A drone's rear landing gear sits in a nylon block in the belly, and this floor ties that block to the frames ahead and behind. Measured from the front frame's rear face, the next frame begins at 93 mm. Both frames are 3 mm thick, with through slots 16.3 mm wide and 3.3 mm high at 24 mm either side of the centre line; at the front frame another floor uses the far half. The block offers two glue lands under the floor, each 3 mm wide and running right across, at 40.5 to 43.5 mm and 77.5 to 80.5 mm. A landing pushes up with 520 N, shared with the belly skin. Two power cables run along the centre line on top and are taped down 43.5 mm back. There is 120 mm of width between the skins. Yearly need: 150, for damp outdoor use.

This floor is a tie between three glued neighbours, so it needs a material that bonds well and costs nothing in tooling. I choose 3 mm birch plywood, laser-cut and varnished, with the glue faces left bare.

The plate is 88 mm wide and fills the 93 mm between the frames. Tenons 16 mm wide project 1.4 mm into the slots, which leaves the other half free for the neighbouring floor.

The wood over both glue lands stays whole, because the landing load enters there. Weight comes out only ahead of them, through two windows of 18 × 28 mm that end 4 mm before the first land. They sit 27 mm either side of the centre line. That leaves a solid strip 36 mm wide down the middle, on which the power cables lie and are taped.

The part in build123d (millimetres):

```python
"""Rear floor.

y runs aft from the drone's nose: the front frame's rear face, from which the brief measures, lies at y = 611.5.
z runs up from the floor's underside.
"""

from build123d import *

PLY = 3
FRAME_Y = [109, 220, 424, 610, 706]
TENON, TENON_X = 16, 24
ADD = Mode.ADD
CUT = Mode.SUBTRACT


def about(middle, width):
    return middle - width / 2, middle + width / 2


def panel(xs, ys, radius=0, mode=ADD):
    """A rectangle in the open sketch."""
    with Locations((sum(xs) / 2, sum(ys) / 2)):
        if radius:
            RectangleRounded(abs(xs[1] - xs[0]), abs(ys[1] - ys[0]), radius, mode=mode)
        else:
            Rectangle(abs(xs[1] - xs[0]), abs(ys[1] - ys[0]), mode=mode)


def deck(width, bay):
    """The outline of a deck between two frames; its tenons reach the middle of each."""
    front, rear = FRAME_Y[bay : bay + 2]
    panel(about(0, width), (front + PLY / 2, rear - PLY / 2))
    for x in (-TENON_X, TENON_X):
        panel(about(x, TENON), (front + 0.1, rear - 0.1))


with BuildPart() as plate:
    with BuildSketch():
        deck(88, 3)
        for x in (-27, 27):
            panel(about(x, 18), (620, 648), 6, CUT)
    extrude(amount=PLY)

result = plate.part
```
